- Sloping top cover of a medical cart with a robot arm; 50 a year.
- Datum: arm's axis at the floor; x forward, z up.
- Bonded on two rails at y = ±150, each 40 wide, whose tops follow z = 1026 + 0.335x (18.5°).
- Fits between side covers with inner faces at y = ±312 and x = 122.
- The arm's steel pad, 151 across, comes up through it to z = 1080, level. The arm's foot must not touch the cover.
- Upright, through it: screen post 30 across at (-158, 0); hose guide 54 across at (-122, -86); leads of 10 at (-122, 86) and 6 at (-190, 40).
- A stop button for a 22.5 hole at (-60, 185), level.
- Three 5 mm switch leads at x = -716, y = -100, -75, -50.
- A keyboard ledge is glued on top, on three wedges 20 wide at y = 0 and ±210, from x = -733 to -540.
- Wiped with disinfectant.

A shallow tray over 900 mm long, 50 times a year, is work for vacuum forming: one tool, ABS sheet, and a wall of 4 mm. The rails carry the field as far as the podium, which stands free over them. The skin spans 260 mm between the rails and overhangs each by 141 mm. A hand's 100 N on the ledge's middle wedge gives 100 × 260 / 4 = 6500 N·mm on a strip 194 wide and 4 thick, or 13 MPa, a third of what ABS bears.

The arm wants a level place on a sloping cover. I raise a podium from the slope with its top at z = 1079, 1 mm under the arm's face, so the arm sits on steel alone. It is wide enough to take the stop button too. Its sides lean 30° and its back 38°, and the outer rim has 4° of draft, so the part leaves the tool; edges are rounded to 12 mm for the sheet to follow.

The rim is 622 mm wide and leaves 1 mm to each side cover. Openings are routed after forming, with the podium set level: 154 mm for the pad, 34 for the post, 56 for the guide. Each clears its neighbour by 1 to 2 mm all round. The two leads pass holes of 20 and 12 mm, with 5 and 3 mm round them, and the three switch leads pass holes of 8 mm, with 1.5 mm round them.

Left open, these eight gaps would let disinfectant run through to the mains parts in the cart. I close all eight with neutral-cure silicone, which gives off no acid to rust the steel, once the post and the leads are through the cover, over a foam cord at the two leads. At the pad the bead is struck off flush with the podium, at z = 1079, so it stays 1 mm under the arm's foot. The switch leads are sealed before the ledge is glued on over them. To change a lead, its bead is cut out and laid anew.

The gap of 1 mm between the rim and the side covers would let disinfectant in too, at both sides and at the front, since the rim lies 10 mm below the covers' top edge. It gets a bead of the same silicone, laid from above once the covers are on. If a cover has to come off, its bead is cut and laid anew.

The hose guide's mouth has to stay open for the hose to slide, and it stands only 1 mm over the podium. I ask the guide's designer to raise it by 10 mm, so that what is wiped across the podium doesn't run in. The hole for it stays as it is.

The part in build123d (millimetres):

```python
"""Deck, drawn on the plane of its rim: x runs up the slope and z square to it. DECK sets it on the cart, whose origin is the arm's axis at the floor."""

import math
from functools import cache
from build123d import *

SEAT_Z = 1080  # the arm's mounting face
FOOT_D = 151
CART_HALF = 320
SHELL_T = 8
DECK_SLOPE = 18.5
SHELL_TOP = 1000
DECK_DOWN, DECK_H, DECK_WALL, DECK_EDGE, DECK_BORDER, DECK_FIELD = 10, 34, 4, 12, 42, 5
PODIUM_REAR, PODIUM_HALF, PODIUM_BACK, PODIUM_SIDE = -104, 208, 38, 30
STAND_X = -158
STAND_D = 30
HOSE_AT = (-122, -86)
LEAD_AT = (-122, 86)
VIDEO_AT = (-190, 40)
GUIDE_D = 54
DECK_STOP = (-60, 185)
STOP_HOLE = 22.5
LEDGE_LEADS = [(-745, y) for y in (-100, -75, -50)]
DOWN = (Align.CENTER, Align.CENTER, Align.MAX)
CUT = Mode.SUBTRACT


def tan(angle):
    return math.tan(math.radians(angle))


DECK = Pos(0, 0, SHELL_TOP) * Rot(0, -DECK_SLOPE, 0) * Pos(0, 0, -DECK_DOWN)  # the plane of the deck's rim


def edges_through(points, closed):
    """Straights through (x, y) points; a third number rounds that corner, or chamfers it if it is negative."""
    spots, edges, corners = [Vector(*p[:2]) for p in points], [], []
    for k, p in enumerate(points):
        size, at = p[2] if len(p) > 2 else 0, spots[k]
        if not size:
            corners.append((at, at, None))
            continue
        back, on = (spots[k - 1] - at).normalized(), (spots[(k + 1) % len(spots)] - at).normalized()
        half = math.radians(back.get_angle(on)) / 2
        leg = size / math.tan(half) if size > 0 else -size
        a, b = at + back * leg, at + on * leg
        crown = at + (back + on).normalized() * (size / math.sin(half) - size)
        corners.append((a, b, Edge.make_three_point_arc(a, crown, b) if size > 0 else Edge.make_line(a, b)))
    for k, (_, leaves, edge) in enumerate(corners):
        edges += [edge] if edge else []
        arrives = corners[(k + 1) % len(corners)][0]
        if (closed or k < len(corners) - 1) and (arrives - leaves).length > 1e-6:
            edges.append(Edge.make_line(leaves, arrives))
    return edges


def outline(points, plane=Plane.XY):
    """A face through those points, looking along the plane's z."""
    face = Face(Wire(edges_through(points, True)))
    return plane * (face if face.normal_at().Z > 0 else Face(Wire(edges_through(points[::-1], True))))


def beside(points, by, closed=False):
    """The same path, moved to its left."""
    out = []
    for k, p in enumerate(points):
        ways = [(Vector(*points[b % len(points)][:2]) - Vector(*points[a][:2])).normalized() for a, b in ((k - 1, k), (k, k + 1)) if closed or 0 <= a and b < len(points)]
        left = Vector(0, 0, 1).cross(ways[0] + ways[-1]).normalized()
        at = Vector(*p[:2]) + left * (by / left.dot(Vector(0, 0, 1).cross(ways[0])))
        out.append((at.X, at.Y, p[2] - math.copysign(1, ways[0].cross(ways[-1]).Z) * by) if len(p) > 2 and p[2] else (at.X, at.Y))
    return out


def box_plan(x0, x1, y0, y1, r=0):
    return [(x0, y0, r), (x1, y0, r), (x1, y1, r), (x0, y1, r)]


def bore(d, depth):
    """A hole down from each current place."""
    Cylinder(d / 2, depth, align=DOWN, mode=CUT)


def swollen(core, by):
    """A convex core, grown all round: its edges get that radius."""
    return core.solid().offset_3d([], by, kind=Kind.ARC).solid()


def tapered(plan, z0, z1, draft):
    """A block on that plan at z = 0, which narrows upward."""
    block = Solid.extrude(outline(plan, Plane.XY.offset(z0)), Vector(0, 0, z1 - z0))
    return block.draft([face for face in block.faces() if abs(face.normal_at().Z) < 0.5], Plane.XY, draft)


def blister(plan, height, edge, draft, under=0):
    """A formed cover's outside, which has that plan at z = 0; less a wall, its tool."""
    return swollen(tapered(beside(plan, edge / math.cos(math.radians(draft)), True), -40, height - edge, draft), edge - under)


@cache
def deck_form(under=0):
    half, rear, front = CART_HALF - SHELL_T - 1, -816, 124
    plan = [(rear, -half, 80), (front, -half, 140), (front, half, 140), (rear, half, 80)]
    field = [(rear + 3 if x < 0 else x, y, r) for x, y, r in beside(plan, DECK_BORDER - 8, True)]
    drop = 220
    top = box_plan(PODIUM_REAR, 200, -PODIUM_HALF, PODIUM_HALF)
    slopes = Solid.make_wedge(200 - PODIUM_REAR + drop * tan(PODIUM_BACK), drop, 2 * (PODIUM_HALF + drop * tan(PODIUM_SIDE)), drop * tan(PODIUM_BACK), drop * tan(PODIUM_SIDE),
                              200 - PODIUM_REAR + drop * tan(PODIUM_BACK), 2 * PODIUM_HALF + drop * tan(PODIUM_SIDE))
    podium = DECK.inverse() * Pos(top[0][0] - drop * tan(PODIUM_BACK), PODIUM_HALF + drop * tan(PODIUM_SIDE), SEAT_Z - 1 - DECK_EDGE - drop) * Rot(90, 0, 0) * slopes
    with BuildPart() as form:
        add(blister(plan, DECK_H, DECK_EDGE, 4, under))
        add(blister(field, DECK_H + DECK_FIELD, DECK_EDGE, 10, under))
        add(swollen(podium & tapered(beside(plan, DECK_EDGE + 6, True), -20, 170, 4), DECK_EDGE - under))
    return form.part


DECK_HOLES = [((0, 0), FOOT_D + 3), ((STAND_X, 0), STAND_D + 4), (HOSE_AT, GUIDE_D + 2), (LEAD_AT, 20), (VIDEO_AT, 12)]  # the gaps in these, and round the ledge's leads, are sealed with silicone in assembly
DECK_STOP_AT, LEDGE_WAYS = Pos(*DECK_STOP, SEAT_Z - 1), [Pos(*spot, DECK_H + DECK_FIELD) for spot in LEDGE_LEADS]
STOP_WAYS = ((DECK.inverse() * DECK_STOP_AT, STOP_HOLE), *[(at, 8) for at in LEDGE_WAYS])


@cache
def make_deck():
    with BuildPart() as deck:
        add(deck_form())
        add(deck_form(DECK_WALL), mode=CUT)
        split(bisect_by=Plane.XY, keep=Keep.TOP)
        for spot, d in DECK_HOLES:
            with Locations(DECK.inverse() * Pos(*spot, SEAT_Z + 5)):
                bore(d, 130 if spot[0] < 0 else 20)
        for at, d in STOP_WAYS:
            with Locations(at * Pos(0, 0, 1)):
                bore(d, DECK_WALL + 2)
    return deck.part


result = make_deck()
```
